This cover closes the gear end of a servo and hangs the whole unit in its frame. Datum: the seam face, z 0, and the case centre, x toward the output.

The frame's top face lies at z 0, with a 67×35 mm opening and four M5 bolts on 76×21. The body below is 64×33, with M2.5 threads on 57.5×28.5, 2 mm dowels standing 4 mm up at (9.7, 13.2) and (-26.5, -7.5), and a seal groove 0.5 to 1.6 mm in from its wall.

On the centre line sit the output bearing, 10×22×6, x 17, z 16.3–22.3, loaded with 1.06 kN; an 8 mm bush, x -0.2, z 16–19.3; and a 3 mm gear pin, x -14.6, ending at z 18.5. Gears turn up to z 15.8; the output gear is 25.6 mm across. The 10 mm shaft leaves through the top, and a rotating horn starts at z 25.5. IP42; 1,200 a year.

Bearing, bush and pin set the gear centres, so their seats are all cut in one set-up from below. The outside is milled first, from above. Billet 7075-T6 suits 1,200 a year without a die, and it is anodised.

The roof is 3.8 mm thick round the bearing and 1.8 mm toward the other end, except for a spine 11 mm wide along the pin line. The spine keeps the 3.8 mm and gives the bush a seat 3 mm deep. The bearing sits up in a 25 mm boss with 1.5 mm of wall round it. The boss ends at z 25, half a millimetre under the horn, and holds an O-ring groove 11.65 mm across: a 1 mm cord on the 10 mm shaft is squeezed by about a sixth.

Ears 3.2 mm thick take the frame bolts in 6 mm holes, and a 2.8 mm gusset braces each against the end wall. The wall is at least 1.9 mm thick, which covers the body's seal groove with 0.3 mm of land or more inside it.

The model, in CadQuery:

```python
"""Top cover. The seam face, z 0 in the brief, lies at z = 50 here; x and y are the same."""

import math
import cadquery as cq

LENGTH, WIDTH, HEIGHT = 64, 33, 70.1
END_BOW, CORNER_R = 100, 2.3
TOP_SEAM = 50
TOP_CHAMFER = 1.8
EAR_SPAN, EAR_T, EAR_BOW, EAR_R = 86, 3.2, 80, 3
EAR_TOP = TOP_SEAM + EAR_T
MOUNT_X, MOUNT_Y, MOUNT_D = 76, 21, 6  # the giant-scale servo hole pattern, for M5 bolts
GUSSET_W, GUSSET_FLARE, GUSSET_FOOT, GUSSET_TOP = 2.8, 4, 40.5, 65.5
TOP_SCREW_X, TOP_SCREW_Y = 57.5, 28.5
RECESS_R, RECESS_FLOOR = 2.5, 68
STEP_D, STEP_H = 28, 0.3
BOSS_D, BOSS_TOP, BOSS_SHOULDER = 25, 75, 2.8
BLEND_R = 1  # at the feet of the boss, the end walls and the gussets
LEAD_IN = 0.3
SLIP = 0.02  # play of a pin that is pushed in by hand
MOTOR_PINION_TEETH, WHEEL_1_TEETH, MODULE_1 = 12, 84, 0.3
PINION_3_TEETH, OUTPUT_GEAR_TEETH, MODULE_3 = 12, 31, 0.8
OUT_X = LENGTH / 2 - 15
MID_X = OUT_X - MODULE_3 * (OUTPUT_GEAR_TEETH + PINION_3_TEETH) / 2
MOTOR_X = MID_X - MODULE_1 * (WHEEL_1_TEETH + MOTOR_PINION_TEETH) / 2
SHIM_T, GEAR_FLOAT = 0.3, 0.2  # the shim between the two gears under the bush, and the end float left above them
BUSH_D = 8
BUSH_L = 3.3
BUSH_SEAT_Z = 39.2
POST_PIN_D = 3
POST_PIN_L = 19.8
POST_PIN_Z = 48.7
GEAR_1_Z = BUSH_SEAT_Z + BUSH_L
PINION_1_L = 6.4
GEAR_3_Z = GEAR_1_Z + PINION_1_L + SHIM_T
PINION_3_L = 16.6
GEAR_TOP = GEAR_3_Z + PINION_3_L
UPPER_BUSH_Z = GEAR_TOP + GEAR_FLOAT
UPPER_BEARING = (10, 22, 6, 13.8)
UPPER_BEARING_Z = 66.3
RING_FIT = 0.015
SCREW_LAND = 1.25  # screw clearance of every outline that follows the wall
COVER_WALL, COVER_SPINE_Z, COVER_CEILING, SPINE_W, SPINE_END = 2.1, 66.3, 68.3, 11, 6
GEAR_ROOM_D = 26.2  # round the output gear
POCKET_R = 3.2
SHAFT_HOLE_D, SHIELD_RELIEF_D, SHIELD_RELIEF = 10.3, 19.4, 0.2
O_GROOVE_D = 11.65
O_GROOVE_W = 1.3
O_GROOVE_Z = 73
DOWELS, DOWEL_D, DOWEL_L, DOWEL_LUG_R = [(9.7, 13.2), (-26.5, -7.5)], 2, 8, 1.9
PIN_ROOM = 0.8  # beyond the end of a pin in a reamed blind hole
M25_CLEAR = 2.7
TOP_SCREWS = [(i * TOP_SCREW_X / 2, j * TOP_SCREW_Y / 2) for i in (-1, 1) for j in (-1, 1)]


def level(z):
    return cq.Workplane("XY", origin=(0, 0, z))


def as_milled(room, height):
    """Rounds the corners of a pocket to a radius that its cutter can follow."""
    return (
        room.faces("<Z").wires().toPending()
        .offset2D(-POCKET_R)
        .offset2D(POCKET_R)
        .extrude(height, combine=False)
    )


def bowed(length, width, bow):
    """A rectangle whose ends are arcs."""
    x = length / 2 - bow + math.sqrt(bow**2 - width**2 / 4)
    return (
        cq.Sketch()
        .arc((x, -width / 2), (length / 2, 0.0), (x, width / 2))
        .segment((x, width / 2), (-x, width / 2))
        .arc((-x, width / 2), (-length / 2, 0.0), (-x, -width / 2))
        .segment((-x, -width / 2), (x, -width / 2))
        .assemble()
    )


def case_outline():
    return bowed(LENGTH, WIDTH, END_BOW).vertices().fillet(CORNER_R).reset()


def ear_outline():
    return bowed(EAR_SPAN, WIDTH, EAR_BOW).vertices().fillet(EAR_R).reset()


def gusset_outline():
    """The case with both gussets, seen from above; the gussets run on past their feet."""
    roots = cq.selectors.BoxSelector((-GUSSET_FOOT, -GUSSET_W, -1), (GUSSET_FOOT, GUSSET_W, 1))
    return (
        case_outline()
        .rect(2 * LENGTH, GUSSET_W)
        .clean()
        .vertices(roots)
        .fillet(GUSSET_FLARE)
        .reset()
    )


def octagon(inset, screws, z, height):
    """Follows the wall at inset and cuts across the corners inside the screws."""
    reach = sum(screws[-1]) / math.sqrt(2) - inset - SCREW_LAND
    square = level(z).transformed(rotate=(0, 0, 45)).rect(2 * reach, 2 * reach).extrude(height)
    outline = bowed(LENGTH - 2 * inset, WIDTH - 2 * inset, END_BOW - inset)
    return level(z).placeSketch(outline).extrude(height).intersect(square)


def lug(at, toward, radius, z, height):
    """A round-nosed lug that reaches from at to the wall."""
    return (
        level(z)
        .center(*at)
        .transformed(rotate=(0, 0, toward))
        .center(WIDTH / 4, 0)
        .slot2D(WIDTH / 2 + 2 * radius, 2 * radius)
        .extrude(height)
    )


def cover_room(z, height):
    """The wall round it closes the body's seal groove, with a land inside."""
    room = (
        octagon(COVER_WALL, TOP_SCREWS, z, height)
        .cut(lug(DOWELS[0], 90, DOWEL_LUG_R, z, height))
        .cut(lug(DOWELS[1], 225, DOWEL_LUG_R, z, height))
    )
    gear_room = level(z).center(OUT_X, 0).circle(GEAR_ROOM_D / 2).extrude(height)
    return as_milled(room, height).union(gear_room)


def cover_relief(z, height):
    """The thin part of the roof, round the spine that carries the gear pins."""
    end = SPINE_END - 2 * POCKET_R / 3
    return (
        cover_room(z, height)
        .intersect(level(z).center(end - LENGTH / 2, 0).rect(LENGTH, WIDTH).extrude(height))
        .cut(lug((MOTOR_X, 0), 0, SPINE_W / 2, z, height))
        .cut(level(z).center(OUT_X, 0).rect(2 * (OUT_X - MID_X), SPINE_W).extrude(height))
        .edges("|Z")
        .edges(">X")
        .fillet(POCKET_R)
    )


def turned(profile):
    """A round piece from its half section (radius, height)."""
    return cq.Workplane("XZ").polyline(profile).close().revolve(360, (0, 0, 0), (0, 1, 0))


def seat(d, depth, at, z):
    """A flat-bottomed bore with its lead-in, from z up."""
    profile = [(0, 0), (d / 2 + LEAD_IN, 0), (d / 2, LEAD_IN), (d / 2, depth), (0, depth)]
    return turned(profile).translate((at[0], at[1], z))


slope = (GUSSET_TOP - EAR_TOP) / (GUSSET_FOOT - LENGTH / 2)
ridge = GUSSET_FOOT - (RECESS_FLOOR - EAR_TOP) / slope
toe = GUSSET_FOOT + EAR_T / slope  # where the slope would reach the seam
seat_top = UPPER_BEARING_Z + UPPER_BEARING[2]

# Gussets and end walls, blended into a plate that is then trimmed to the ears
feet = cq.selectors.BoxSelector(
    (-LENGTH + 1, -WIDTH / 2 - 1, EAR_TOP - 0.1), (LENGTH - 1, WIDTH / 2 + 1, EAR_TOP + 0.1)
)
gussets = (
    level(TOP_SEAM)
    .rect(2 * LENGTH, 2 * WIDTH)
    .extrude(EAR_T)
    .union(level(TOP_SEAM).placeSketch(gusset_outline()).extrude(HEIGHT - TOP_SEAM))
    .edges(feet)
    .fillet(BLEND_R)
    .intersect(
        cq.Workplane("XZ")
        .polyline([(-toe, TOP_SEAM), (toe, TOP_SEAM), (ridge, RECESS_FLOOR), (-ridge, RECESS_FLOOR)])
        .close()
        .extrude(WIDTH, both=True)
    )
    .intersect(level(TOP_SEAM).placeSketch(ear_outline()).extrude(HEIGHT - TOP_SEAM))
)

cover = (
    level(TOP_SEAM)
    .placeSketch(case_outline())
    .extrude(HEIGHT + STEP_H - TOP_SEAM)
    .faces(">Z")
    .edges()
    .chamfer(TOP_CHAMFER + STEP_H)
)
cover = cover.cut(
    level(HEIGHT).rect(LENGTH, WIDTH).moveTo(OUT_X, 0).circle(STEP_D / 2).extrude(STEP_H)
)
corner_recesses = (
    level(RECESS_FLOOR)
    .rarray(TOP_SCREW_X + 4 * RECESS_R, TOP_SCREW_Y + 4 * RECESS_R, 2, 2)
    .rect(6 * RECESS_R, 6 * RECESS_R)
    .extrude(HEIGHT - RECESS_FLOOR)
    .edges("|Z")
    .fillet(RECESS_R)
)
cover = cover.cut(corner_recesses)

# Ears and gussets
cover = cover.union(level(TOP_SEAM).placeSketch(ear_outline()).extrude(EAR_T)).union(gussets)
cover = cover.cut(
    level(TOP_SEAM)
    .rarray(MOUNT_X, MOUNT_Y, 2, 2)
    .circle(MOUNT_D / 2)
    .pushPoints(TOP_SCREWS)
    .circle(M25_CLEAR / 2)
    .extrude(HEIGHT - TOP_SEAM)
)

# Shaft boss
boss = turned([(0, HEIGHT), (BOSS_D / 2, HEIGHT), (BOSS_D / 2, BOSS_TOP - BOSS_SHOULDER),
               (BOSS_D / 2 - BOSS_SHOULDER, BOSS_TOP), (0, BOSS_TOP)])
cover = cover.union(boss.translate((OUT_X, 0, 0)))
cover = (
    cover.edges("%CIRCLE")
    .filter(lambda e: math.isclose(e.radius(), BOSS_D / 2, abs_tol=1e-6)
            and HEIGHT <= e.Center().z <= HEIGHT + 2 * STEP_H)
    .fillet(BLEND_R)
)

# Gear room
cover = cover.cut(cover_room(TOP_SEAM, COVER_SPINE_Z - TOP_SEAM))
cover = cover.cut(cover_relief(COVER_SPINE_Z, COVER_CEILING - COVER_SPINE_Z))

# Seats of the 6900 bearing, the bush, the gear pin and the dowels
cover = (
    cover
    .cut(seat(UPPER_BEARING[1] - RING_FIT, seat_top - COVER_SPINE_Z, (OUT_X, 0), COVER_SPINE_Z))
    .cut(seat(BUSH_D, UPPER_BUSH_Z + BUSH_L - COVER_SPINE_Z, (MID_X, 0), COVER_SPINE_Z))
    .cut(seat(POST_PIN_D + SLIP, POST_PIN_Z + POST_PIN_L + PIN_ROOM - COVER_SPINE_Z, (MOTOR_X, 0), COVER_SPINE_Z))
)
for dowel in DOWELS:
    cover = cover.cut(seat(DOWEL_D + SLIP, DOWEL_L / 2 + PIN_ROOM, dowel, TOP_SEAM))

# Shaft hole with the groove of its O-ring
cover = (
    cover
    .cut(level(seat_top).center(OUT_X, 0).circle(SHIELD_RELIEF_D / 2).extrude(SHIELD_RELIEF))
    .cut(level(seat_top).center(OUT_X, 0).circle(SHAFT_HOLE_D / 2).extrude(BOSS_TOP - seat_top))
    .cut(level(O_GROOVE_Z).center(OUT_X, 0).circle(O_GROOVE_D / 2).extrude(O_GROOVE_W))
)

result = cover
```
